Staff identify a rack-mounted console server by one line of text and a bar code on its port face, read at arm's length. The face is powder-coated steel with a free flat field 290 mm wide and 38 mm high between the sockets and the lamps; it is wiped now and then, and the air reaches 60 °C. The yearly need is 4,000.

One line of text with a bar code needs length rather than height, so the label is 50.8 × 6.35 mm. That takes little of the free field.

White polyester film carries dark print with good contrast and stands wiping and 60 °C, where paper would soil. It is self-adhesive, so the steel needs no holes. At 0.1 mm thick it has hardly any edge to catch a cloth.

A steel-rule die cuts it, a cheap tool for 4,000 a year. The corners are rounded to 0.5 mm, because a sharp corner is where a label starts to peel.

The model, in FreeCAD:

```python
"""Label."""

import FreeCAD as App
import Part
from FreeCAD import Vector

LABEL = (50.8, 6.35, 0.1)
LABEL_CORNER = 0.5

label = Part.makeBox(*LABEL, Vector(-LABEL[0] / 2, -LABEL[1] / 2, 0))
upright = [e for e in label.Edges if abs(e.tangentAt(e.FirstParameter).z) > 0.99]
result = label.makeFillet(LABEL_CORNER, upright)

Part.show(result)
```
